- Outermost of five fixed cups in a vacuum capacitor. A moving cup slides into it without touching, and the overlap sets the capacitance.
- Datum: the plate it is brazed to, z = 0, with a centring pilot of 15.98 mm diameter. The next fixed cup's floor lies on this one's.
- The moving cup is 48.4 mm outside. At full mesh its open rim is at z = 2.0, its closed end at z = 23.8, with a 1.6 mm corner radius there.
- This gap alone must give at least 30 pF at full mesh.
- 15 kV peak between the cups, on test; allow 20 kV/mm, and 0.1 mm of misalignment.
- An insulator of 55 mm bore surrounds it.
- Vacuum, with brazing near 860 °C. 2,000 a year.

The voltage sets the bore. 15/20 = 0.75 mm plus 0.1 mm of misalignment asks for 0.85 mm; a 50.0 mm bore would give only 0.8 mm, and miss by 0.05 mm. So the bore is 50.2 mm, and the gap 0.9 mm. The rim stands at 22.2 mm, level with the start of the moving cup's corner radius, so the overlap is 20.2 mm. That gives 0.0556 × 24.65/0.9 × 20.2 = 30.8 pF, enough for the 30 pF needed.

The eight gaps further in are drawn at 0.8 mm and miss by 0.05 mm, so they must be widened too before the capacitor can take its test. The designers of the other cups are asked to widen them to 0.85 mm, by making the cups inside the moving one smaller. They then lose 13.5 pF, and this gap, at 0.9 mm instead of 0.8 mm, gives 3.7 pF less, which would leave the capacitor 17 pF short of its 250 pF. A sixth fixed and a sixth moving cup, inside the others, are asked for as well: they add 0.0556 × (13.4 × 16.6 + 12.1 × 16.2)/0.85 = 27 pF and make that good. The designers of both plates are asked to make the centring pilots 0.4 mm longer to take them.

Oxygen-free copper conducts well and deep draws easily. The wall is 0.4 mm, so the outside is 51.0 mm and clears the insulator by 2.0 mm. The inner corner radius of 1.2 mm is three thicknesses, for the draw, and ends below the moving rim. A 16 mm hole in the floor fits the pilot with 0.02 mm of play. The rim is tumbled after trimming, because a sharp edge would raise the field.

The model, in CadQuery:

```python
"""Fixed electrode A."""

import cadquery as cq

CUP_T, CUP_R, MOVING_CUP_D = 0.4, 1.2, 48.4
GAP, TIP_GAP, SPAN = 0.9, 1.6, 23.8  # GAP: to the moving cup; SPAN: from plate to plate at full mesh
PILOT_D = 16

d, height = MOVING_CUP_D + 2 * (GAP + CUP_T), SPAN - TIP_GAP
result = (
    cq.Workplane("XY")
    .circle(d / 2)
    .extrude(height)
    .faces("<Z")
    .edges()
    .fillet(CUP_R + CUP_T)
    .cut(
        cq.Workplane("XY", origin=(0, 0, CUP_T))
        .circle(d / 2 - CUP_T)
        .extrude(height)
        .faces("<Z")
        .edges()
        .fillet(CUP_R)
    )
    .cut(cq.Workplane("XY").circle(PILOT_D / 2).extrude(CUP_T))
)
```
